A port block must be clamped on a GL45 bottle by a hand-turned part that spins freely round it. Heights count from the top of the block's flange, which this part presses down. The flange is 42 mm across and 2.5 mm thick; a 3 mm rubber ring below it meets the glass rim at -5.5 mm. Above the flange the block has a 35.7 mm neck, 0.6 mm high, flaring at 30° to the axis into a 36.8 mm boss that ends at 9.5 mm, with a tapered lead; fittings on it span 35.9 mm. The neck thread is 44.3 to 45.0 mm outside, core 42.3 mm at most, pitch 4 mm, clear to 20 mm below the rim. Closing takes 1.5 N m and gives up to 360 N. Off the bottle the block must stay in under 10 N, yet push out below 100 N. Outside limit 60 mm; steam at 121 °C; 5,000 a year.

The part needs a thread, a grip and a snap in one piece, and 5,000 a year carries a mould. PP bears the steam and is springy enough for the snap.

- **Thread:** 45.3 mm at the root, with a 1.36 mm ridge that overlaps the smallest neck by 0.86 mm a side. It is drawn 1.0 mm high; the core is ground to full form. The ridge runs on into the shoulder so that the core can unscrew, while tool dogs hold the 12 rim pockets.
- **Shoulder:** 2.5 mm thick, with a 37.6 mm opening that clears the boss by 0.4 mm a side.
- **Catches:** two 30° arcs at 36 mm reach 0.4 mm under the boss. They slope back upwards, so the cavity draws off them without a slide.
- **Grip:** 54 mm across at the mouth, with 36 flutes, 0.7 mm deep, above. Half-way up them the skirt is 52 mm across, so 1.5 N m needs 1500/52 = 29 N a side.

The part in CadQuery (millimetres):

```python
"""Collar. z = 0 is its mouth, and z rises to the shoulder; the top of the block's flange, from which the brief counts, is at z = 22.5. The insert is the brief's block."""

from math import ceil, radians, sqrt, tan
import cadquery as cq

COLLAR_D, COLLAR_H = 54, 25
BAND_H, BAND_DRAFT, SKIRT_DRAFT = 6, 1.5, 5.5  # a smooth band at the mouth, a fluted skirt above it
RIM_R, TOP_R = 0.5, 2
FLUTES, FLUTE_R, FLUTE_DEPTH, FLUTE_START = 36, 3.5, 0.7, 6.2
POCKETS, POCKET_PCD = 12, 48.8  # in the rim: the mould's dogs hold the collar by them while its core unscrews
POCKET_L, POCKET_W, POCKET_DEPTH, POCKET_DRAFT = 4.2, 1.7, 1.5, 5
SHOULDER_T, SHOULDER_R, INNER_DRAFT = 2.5, 1, 1
OPENING_D = 37.6  # passes the insert with its fittings on, and has room to spring oval
CATCHES, CATCH_D, CATCH_ARC, CATCH_LAND, CATCH_RAMP = 2, 36, 30, 0.6, 30
GL_D = 45.3
GL_PITCH = 4
GL_FLANK, GL_CREST_R, GL_BASE = 30, 0.5, 2.2
GL_START, GL_START_ANGLE = 2.8, 55
DRAWN_DEPTH, DRAWN_BASE = 1, 1.8
EDGE = 0.3  # broken edges and corners


def slope(degrees):
    return tan(radians(degrees))


CEILING = COLLAR_H - SHOULDER_T
GL_TURNS = ceil((CEILING + GL_BASE / 2 - GL_START) / GL_PITCH)


def corner(r, z):
    """Selects the vertex of a half section that lies nearest to this radius and height."""
    return cq.selectors.NearestToPointSelector((r, z, 0))


def gl_thread(depth, base):
    """The ridge of the bottle thread, turn by turn. It rises out of the wall near the mouth and runs on into the shoulder, so that its core can unscrew."""
    root, crest, sunk = GL_D / 2, GL_D / 2 - depth, 0.3
    wide, narrow = base / 2 + sunk * slope(GL_FLANK), base / 2 - depth * slope(GL_FLANK)
    path = cq.Wire.makeHelix(GL_PITCH, GL_PITCH, root)
    start = cq.Location((0, 0, GL_START), (0, 0, 1), GL_START_ANGLE)
    form = (
        cq.Sketch()
        .polygon([(root + sunk, -wide), (root + sunk, wide), (crest, narrow), (crest, -narrow), (root + sunk, -wide)])
        .vertices("<X")
        .fillet(GL_CREST_R)
        .reset()
    )
    turn = cq.Workplane("XZ").placeSketch(form).sweep(path, isFrenet=True).val()
    lead_in = cq.Workplane("XZ").placeSketch(form).extrude(sqrt((root + sunk) ** 2 - crest**2)).val()
    return cq.Workplane("XY").newObject(
        [lead_in.moved(start), *[turn.moved(start * cq.Location((0, 0, k * GL_PITCH))) for k in range(GL_TURNS)]]
    )


def catch():
    """z = 0 is the shoulder's underside. The insert's neck rests on the ramp."""
    tip, root = CATCH_D / 2, OPENING_D / 2 + 0.1
    return (
        cq.Workplane("XZ")
        .polyline([(tip, 0), (root, 0), (root, CATCH_LAND + (root - tip) / slope(CATCH_RAMP)), (tip, CATCH_LAND)])
        .close()
        .revolve(CATCH_ARC, (0, 0, 0), (0, 1, 0))
    )


depth = DRAWN_DEPTH
base = DRAWN_BASE

band = COLLAR_D / 2 - BAND_H * slope(BAND_DRAFT)
top = band - (COLLAR_H - BAND_H) * slope(SKIRT_DRAFT)
bore, opening = GL_D / 2, OPENING_D / 2 + SHOULDER_T * slope(INNER_DRAFT)
turns, barb = gl_thread(depth, base), catch().translate((0, 0, CEILING))

wall = (
    cq.Sketch()
    .polygon([(bore, 0), (COLLAR_D / 2, 0), (band, BAND_H), (top, COLLAR_H), (opening, COLLAR_H),
              (OPENING_D / 2, CEILING), (bore, CEILING), (bore, 0)])
    .vertices(corner(top, COLLAR_H)).fillet(TOP_R).reset()
    .vertices(corner(bore, CEILING)).fillet(SHOULDER_R).reset()
    .vertices("<Y").fillet(RIM_R).reset()
    .vertices(corner(opening, COLLAR_H)).fillet(EDGE).reset()
)
above = cq.Workplane("XY", origin=(0, 0, COLLAR_H)).circle(COLLAR_D).extrude(2 * GL_PITCH)

flute = (
    cq.Workplane("XY")
    .circle(FLUTE_R)
    .extrude(COLLAR_H)
    .rotate((0, 0, 0), (0, 1, 0), -SKIRT_DRAFT)
    .translate((0, 0, FLUTE_START))
    .val()
)
flutes = (
    cq.Workplane("XY")
    .polarArray(band + FLUTE_R - FLUTE_DEPTH, 0, 360, FLUTES)
    .eachpoint(lambda loc: flute.moved(loc))
)

pocket = (
    cq.Workplane("XY")
    .placeSketch(cq.Sketch().rect(POCKET_W, POCKET_L).vertices().fillet(EDGE).reset())
    .extrude(POCKET_DEPTH, taper=POCKET_DRAFT)
    .val()
)
pockets = (
    cq.Workplane("XY")
    .polarArray(POCKET_PCD / 2, 0, 360, POCKETS)
    .eachpoint(lambda loc: pocket.moved(loc))
)

collar = (
    cq.Workplane("XZ")
    .placeSketch(wall)
    .revolve(360, (0, 0, 0), (0, 1, 0))
    .union(turns)
    .cut(above)
    .cut(flutes)
)
for k in range(CATCHES):
    collar = collar.union(barb.rotate((0, 0, 0), (0, 0, 1), k * 360 / CATCHES))
collar = collar.cut(pockets)

result = collar
```
